We need an anchor for the fixed end of a robot shoulder's balance spring.

It stands on the inner face of a flat aluminium plate, which is z = 0, over an M4 thread. The spring ends in a hook of 2.36 mm wire, bent for a 7 mm seat. The hook pulls square to the thread's axis at z = 5.6, with 26 N when the arm is upright and up to 206 N when it leans furthest. As the arm swings, the hook turns on its seat, and it must not climb off.

A moving link plate passes at z = 15, so the anchor and whatever holds it must stay below that. Dry indoor use. One per arm, 100 arms a year.

A round seat lets the hook turn, so this is a lathe part. It is turned, grooved and parted off 6061 bar in one go.

The groove is 7 mm across and 2.65 mm wide, which gives the 2.36 mm wire 0.3 mm of room, and is centred at z = 5.6. Outside it a 16 mm flange stands 4.5 mm above the seat and keeps the hook from slipping off the free end. On the other side a 10 mm shoulder is enough, since the plate itself is close behind.

A 4.2 mm bore takes an M4 cap screw. The piece is 10 mm long, so with the 4 mm head it ends at z = 14, 1 mm clear of the moving plate.

At most the hook tilts it with 206 x 5.6 = 1,150 N mm. On the 10 mm foot that is 12 MPa, and about 800 N of screw tension keeps the whole foot seated.

The part in OpenSCAD (millimetres):

```openscad
// Spring bobbin.

$fn = 96;

spring_at = -5.6;  // the hook's plane, counted against z, so it lies at z = 5.6
hook_d = 7;        // diameter of the hook's seat
hook_w = 2.65;     // width of the hook's seat
bobbin_d = 16;
bobbin_l = 10;
bobbin_bore = 4.2;

groove = -spring_at;

function bobbin_profile() = [
    [hook_d + 3, 0],
    [hook_d + 3, groove - hook_w / 2],
    [hook_d, groove - hook_w / 2],
    [hook_d, groove + hook_w / 2],
    [bobbin_d, groove + hook_w / 2],
    [bobbin_d, bobbin_l]
];

// A round piece, from the (diameter, z) corners of its half section.
module turned(profile) {
    rotate_extrude()
        polygon([for (p = profile) [p[0] / 2, p[1]]]);
}

turned(concat([[bobbin_bore, 0]], bobbin_profile(), [[bobbin_bore, bobbin_l]]));
```
